The rear bearing of a servo motor fixes the shaft lengthwise. This part keeps its outer ring in the housing.

1. The bearing is a 6205: outer ring 52 mm, inner ring up to about 34 mm across. It sits in a 52 mm bore, 2.85 mm below the face of a hub 76 mm across.
2. The hub has three M5 threads on a 64 mm circle, at 30°, 150° and 270°.
3. A 31 mm shaft turns through the middle.
4. Allow for 500 N of thrust from the outer ring toward this part. The ring must have no end play.
5. Windings leave 15 mm in front of the hub's face, screw heads included.
6. It runs at up to about 125 °C. 400 a year.

The ring must be clamped without play, so the part has to touch the bearing before it touches the hub. A pilot 3 mm long enters a recess 2.85 mm deep. That leaves 0.15 mm under the flange, and the three screws pull the pilot hard against the outer ring.

The pilot is 51.9 mm across, 0.1 mm under the bore, so it centres itself. The opening is 44 mm, which keeps it off the inner ring and 6.5 mm from the shaft.

The flange is 74 mm across, just inside the hub, and 5 mm thick. Three screws share 500 N, about 170 N each, so strength is no question; the thickness keeps the flange flat when the screws are tightened across the gap.

It is round apart from its holes, so I turn it from S235 bar, drill the three 5.5 mm holes in a jig, and coat it against rust.

The model, in build123d:

```python
"""Bearing retainer. z = 0 is the flange's outer face, away from the hub; the pilot points along +z, toward the bearing."""

import math
from build123d import *

LEAD_IN, EDGE = 0.5, 0.3
SHOULDER_D = 44  # bears on the outer ring only
RETAINER_D = 74
RETAINER_T = 5
RETAINER_PCD = 64
RETAINER_PILOT_D, RETAINER_PILOT_H = 51.9, 3
MOUNT_ANGLE = 30
CLEAR = {3: 3.4, 4: 4.5, 5: 5.5, 6: 6.6}  # ISO 273


def polar(r, angle):
    return (r * math.cos(math.radians(angle)), r * math.sin(math.radians(angle)))


def circle_of(pcd, count, start=0):
    return [polar(pcd / 2, start + 360 * i / count) for i in range(count)]


RETAINER_HOLES = circle_of(RETAINER_PCD, 3, MOUNT_ANGLE)


def section(points, radii=None):
    """A closed outline; radii rounds the corners, by their number in the list."""
    with BuildSketch(mode=Mode.PRIVATE) as outline:
        with BuildLine():
            Polyline(*points, close=True)
        make_face()
        for corner, radius in (radii or {}).items():
            fillet(outline.vertices().sort_by_distance((*points[corner], 0))[0], radius)
    return outline.sketch


def turned(points, radii=None):
    """Half a section (radius, z), stood up for a revolve about z."""
    return Plane.XZ * section(points, radii)


def retainer_outline():
    """Half its section: the outside from the flange to the pilot, then the bore."""
    flange, pilot, bore, tip = RETAINER_D / 2, RETAINER_PILOT_D / 2, SHOULDER_D / 2, RETAINER_T + RETAINER_PILOT_H
    outside = [(flange - EDGE, 0), (flange, EDGE), (flange, RETAINER_T - EDGE), (flange - EDGE, RETAINER_T), (pilot, RETAINER_T), (pilot, tip - LEAD_IN), (pilot - LEAD_IN, tip)]
    return outside, [(bore + EDGE, tip), (bore, tip - EDGE), (bore, EDGE), (bore + EDGE, 0)]


outside, bore = retainer_outline()
with BuildPart() as retainer:
    revolve(turned(outside + bore), Axis.Z)
    with Locations(*RETAINER_HOLES):
        Hole(CLEAR[5] / 2)

result = retainer.part
```
